This is the left front panel of a mining truck's housing, 30 a year, out in the weather and hit by stones. Heights are from the ground, distances from the centre plane. It joins the centre panel at 1,340 and the flank panel at 2,596, and it sweeps back 12°. The centre panel has one crease, at 3,520; it leans back 28° above it, up to the roof at 4,900, and ends at 2,120. The flank panel's front edge turns at both heights, and leans back 26° below 2,120.

A camera looks out through a 6 mm pane between 3,925 and 4,560, which comes off from outside by four M6 screws 1,000 × 619 apart. A light bar at 3,325 needs a 20 mm lead hole. The head lamp shows 590 × 200, with its lens centred 2,200 out at 1,915. A chin guard reaches 1,450 out below 2,120; its top edge is 80 behind the centre panel's face, and from there down it leans back 27°. The flank panel's front edge ends at 1,670.

Three flats and two creases come out of one 4 mm S355 sheet, laser-cut flat and folded on the brake. At 30 a year that needs no tool, and 4 mm resists stones and welds cleanly to its neighbours.

The upper crease must run on from the centre panel's, and both must meet the turns in the flank panel's edge. Because this panel is swept 12°, its own folds are slightly flatter: tan 28° × cos 12° gives 27.5° above, and 25.5° below. The inside radius is 8.

The camera opening is 944 × 559, which leaves a rim for the pane and its screws. The M6 holes are tapped in the sheet; four threads are enough to hold a pane. The lamp opening has 70 corners outboard and 30 corners inboard.

Below 2,120 the inner edge slants out to 1,565 and clears the chin guard: down to about 1,860 it still overlaps the guard's end, but stands over 40 in front of it. The lower edge rises from 1,590 to meet the flank panel at 1,670.

The part in CadQuery (millimetres):

```python
"""Left wing, drawn before it is swept back: x runs outboard along the folds from the joint with the centre panel,
y runs back from the centre panel's face, and z up from the ground."""

from math import atan2, cos, degrees, radians, sin, tan
import cadquery as cq

HALF_WIDTH = 2600
NOSE_Y = -7130
SKIN, SKIN_R, FACET_X, WING_SWEEP = 4, 8, 1340, 12
NOTCH_Z, CREASE_Z, ROOF_Z, BROW_LEAN, CHEEK_LEAN = 2120, 3520, 4900, 28, 26
CHEEK_IN, CHEEK_OUT_Z = (1570, 1590), 1670
BAND_LOW = 3925
BAND_HIGH = 4560
STRIP_LOW = 3225
STRIP_HIGH = 3425
LAMP_X = 2200
LAMP_Z = 1915
LAMP_L = 500
LAMP_H = 200
LAMP_SCOOP = 90


def flats(stations, t, r):
    """The flats of a plate that is folded about lines along x: each one's plane, its length and the bend after it.
    Stations are (y, z, x0, x1) on one face; the metal lies to their left, and the bends turn that way.
    r is the inside radius."""
    corners = [cq.Vector(0, y, z) for y, z, *_ in stations]
    ways = [(b - a).normalized() for a, b in zip(corners, corners[1:])]
    bends = [0, *[degrees(atan2(a.cross(b).x, a.dot(b))) for a, b in zip(ways, ways[1:])], 0]
    backs = [(r + t) * tan(radians(bend / 2)) for bend in bends]
    return [(cq.Plane(corners[k] + way * backs[k], xDir=(1, 0, 0), normal=cq.Vector(1, 0, 0).cross(way)),
             (corners[k + 1] - corners[k]).Length - backs[k] - backs[k + 1], bends[k + 1]) for k, way in enumerate(ways)]


def folded(stations, t, r):
    plate = cq.Workplane()
    for (plane, length, bend), (_, _, a0, a1), (_, _, b0, b1) in zip(flats(stations, t, r), stations, stations[1:]):
        flat = cq.Workplane(plane).polyline([(a0, 0), (a1, 0), (b1, length), (b0, length)]).close().extrude(t)
        plate = plate.union(flat)
        if bend:
            edge = cq.Plane(plane.toWorldCoords((0, length)), xDir=(1, 0, 0), normal=plane.yDir * -1)
            plate = plate.union(
                cq.Workplane(edge)
                .polyline([(b0, 0), (b1, 0), (b1, t), (b0, t)]).close()
                .revolve(bend, (0, r + t), (1, r + t))
            )
    return plate


def nose_y(x, z):
    """The outer face of the nose."""
    lean = max(z - CREASE_Z, 0) * tan(radians(BROW_LEAN)) + max(NOTCH_Z - z, 0) * tan(radians(CHEEK_LEAN))
    return NOSE_Y + lean + max(abs(x) - FACET_X, 0) * tan(radians(WING_SWEEP))


def lean(z):
    return nose_y(0, z) - NOSE_Y


WING_L = (HALF_WIDTH - SKIN - FACET_X) / cos(radians(WING_SWEEP))
MITRE = SKIN * tan(radians(WING_SWEEP)) + 0.05


def wing_station(z, start=MITRE):
    shift = lean(z) * sin(radians(WING_SWEEP))
    return lean(z) * cos(radians(WING_SWEEP)), z, shift + start, shift + WING_L


LEFT_WING = [wing_station(ROOF_Z), wing_station(CREASE_Z), wing_station(NOTCH_Z), wing_station(CHEEK_IN[1], CHEEK_IN[0] - FACET_X)], SKIN, SKIN_R


def facet(panel, k, z):
    """A plane on the outside of a panel's k-th flat, its origin at height z: x along the folds, y up the face, z outward."""
    plane = flats(*panel)[k][0]
    origin = plane.origin + plane.yDir * ((z - plane.origin.z) / plane.yDir.z)
    return cq.Plane(origin, xDir=(1, 0, 0), normal=plane.zDir * -1)


def wing_x(x, z):
    """Where the truck's x lies along the left wing's folds."""
    return (x - FACET_X) / cos(radians(WING_SWEEP)) + lean(z) * sin(radians(WING_SWEEP))


BAND_MID, STRIP_MID = (BAND_LOW + BAND_HIGH) / 2, (STRIP_LOW + STRIP_HIGH) / 2
BAND_H = (BAND_HIGH - BAND_LOW) / cos(radians(BROW_LEAN))
WING_MID = (FACET_X + HALF_WIDTH) / 2
LEAD_D = 20
WING_SCREWS = [(wing_x(WING_MID, BAND_MID) + a * 500, b * (BAND_H / 2 - 50)) for a in (-1, 1) for b in (-1, 1)]


def lamp_plan():
    """A head lamp's pocket, with x outboard; it runs out in a scoop toward the middle."""
    x0, x1, y = -LAMP_L / 2 - LAMP_SCOOP, LAMP_L / 2, LAMP_H / 2
    return (
        cq.Sketch()
        .polygon([(x0, -y), (x1, -y), (x1, y), (x0, y), (x0, -y)])
        .vertices("<X").fillet(30)
        .reset()
        .vertices(">X").fillet(70)
        .reset()
    )


rise = (CHEEK_OUT_Z - CHEEK_IN[1]) / cos(radians(CHEEK_LEAN))
_, _, inner, outer = LEFT_WING[0][-1]

band_plan = cq.Sketch().rect(WING_L - 340, BAND_H - 160).vertices().fillet(60).reset()
band = (
    cq.Workplane(facet(LEFT_WING, 0, BAND_MID))
    .center(wing_x(WING_MID, BAND_MID), 0)
    .placeSketch(band_plan)
    .extrude(-SKIN)
)
screws = cq.Workplane(facet(LEFT_WING, 0, BAND_MID)).pushPoints(WING_SCREWS).circle(3).extrude(-SKIN)
lead = cq.Workplane(facet(LEFT_WING, 1, STRIP_MID)).center(WING_L / 2, 0).circle(LEAD_D / 2).extrude(-SKIN)
lamp = (
    cq.Workplane(facet(LEFT_WING, 2, LAMP_Z))
    .center(wing_x(LAMP_X, LAMP_Z), 0)
    .placeSketch(lamp_plan())
    .extrude(-SKIN)
)
cheek = (
    cq.Workplane(facet(LEFT_WING, 2, CHEEK_IN[1]))
    .polyline([(inner, 0), (inner, -10), (outer + 10, -10), (outer + 10, rise)]).close()
    .extrude(-SKIN)
)

result = folded(*LEFT_WING).cut(band).cut(screws).cut(lead).cut(lamp).cut(cheek)
```
